- Job: hold a clear camera dome up against its seal, from inside the hull of an amphibious inspection robot.
- Datum: the dome's axis and the deck's flat underside.
- Dome: bore 79 mm, flange 96 mm across and 3 mm thick. The flange lies in a recess and ends flush with the underside; its O-ring is above it.
- Deck: flat to 112 mm diameter, with six M3 threads, 6 mm deep, equally spaced on a 51.5 mm radius.
- A camera unit of 34 mm radius passes up through the middle when the deck is closed.
- Nothing else on the deck's underside stands within 60 mm of the axis.
- Load: water at 5 m depth presses the dome inward with about 310 N.
- Surroundings: dry gas, -20 to 55 °C.
- 100 a year.

The water's 310 N pushes the dome down, off its seal, so this piece must back the flange all round. A flat ring does that. Since the flange ends flush with the deck, no step is needed, and the ring can be laser-cut from 3.04 mm 6061 sheet without further machining, then tumbled and anodised black.

I make the bore 79 mm, the same as the dome's. The flange is then supported over its full width, and the camera unit of 34 mm radius passes with 5.5 mm to spare. The outside is 111 mm, within the flat face, and leaves 2.3 mm of metal outside the holes.

Six 3.4 mm holes on the 51.5 radius take the M3 screws. Each carries about 52 N of the water's load, besides what squeezes the O-ring.

The model, in CadQuery:

```python
"""Dome clamp. z = 0 is its lower face; the upper one, at z = CLAMP_T, lies against the deck's underside."""

import cadquery as cq

CLEAR = {1.6: 1.8, 2: 2.4, 2.5: 2.9, 3: 3.4, 4: 4.5, 5: 5.5}  # ISO 273, medium
DOME_R = 42
DOME_WALL = 2.5
CLAMP_D = 111
CLAMP_T = 3.04
CLAMP_SCREW_R = 51.5
CLAMP_SCREWS = 6

clamp = (
    cq.Workplane("XY")
    .circle(CLAMP_D / 2)
    .circle(DOME_R - DOME_WALL)
    .polarArray(CLAMP_SCREW_R, 0, 360, CLAMP_SCREWS)
    .circle(CLEAR[3] / 2)
    .extrude(CLAMP_T)
)

result = clamp
```
